- The former on which a transformer's three windings are wound. It then insulates them from the core's centre leg and holds the coil on it.
- The leg, taken from its centre, is 57.15 mm wide and 95 mm deep, built up from loose steel sheets that are slid through the tube.
- At the middle of each 57.15 mm end, a pair of folding wedges 12 mm wide and about 4.3 mm thick is driven between leg and tube.
- The first turns go straight onto the tube, under tension, over a height of 70 mm. They must start within 2 mm of the leg's sides, because the window is full.
- Height available: 84.7 mm, between the flaps of 0.5 mm pressboard liners. These cover the core's yokes above and below the tube's long sides, inward as far as its bore.
- Surface path from turns to core: 8 mm at least. Test: 2.5 kV for one minute.
- Load: a coil of about 4 kg at 2 g, roughly 80 N.
- Class 105 insulation; dipped in varnish and baked with the whole unit.
- 5,000 a year.

Window width is scarce and a moulded bobbin would need a tool, so the tube is kraft paper wound with glue on a mandrel. That gives an even wall and needs rounded corners: 1 mm inside, 2.5 mm outside.

The wall is 1.5 mm. The tube is 84 mm high and the turns 70 mm, which leaves 7 mm at each end. The path from turns to core is then 7 + 1.5 = 8.5 mm; a 0.9 mm wall would miss the 8 mm. At the long sides this counts on the liners: to a bare yoke the path would be only 7 mm.

The bore is 58 mm wide, 0.85 mm over the leg, so the sheets slide in and the first turns still start 1.9 mm from its sides.

Both ends are bowed outward, on a 102 mm radius inside. Wire under tension bridges a flat face, but on a curve it pulls down onto the paper. The bow also makes the room for the wedges: 4.3 mm at their edges, while the corners keep only 0.7 mm over the depth of the leg.

The model, in OpenSCAD:

```openscad
// Winding tube.

$fn = 96;

FRONT = -1;
BACK = 1;
COIL_H = 84;
BOW_CENTRE = 50;
TUBE_WALL = 1.5;
EVEN = [1, 1, 1];
BORE = [29, 102, 1];  // 0.85 over the tongue, and at its corners 0.7 over the stack
TUBE = BORE + EVEN * TUBE_WALL;

// size: half width, bow radius, corner radius
module contour(size) {
    half = size[0];
    bow = size[1];
    corner = size[2];
    offset(r = corner) offset(delta = -corner)
        intersection() {
            square([2 * half, 2 * bow], center = true);
            intersection_for(side = [FRONT, BACK])
                translate([0, side * BOW_CENTRE])
                    circle(bow, $fn = 720);
        }
}

inner = BORE;
outer = TUBE;
height = COIL_H;

module band() {
    linear_extrude(height, center = true)
        difference() {
            contour(outer);
            contour(inner);
        }
}

band();
```
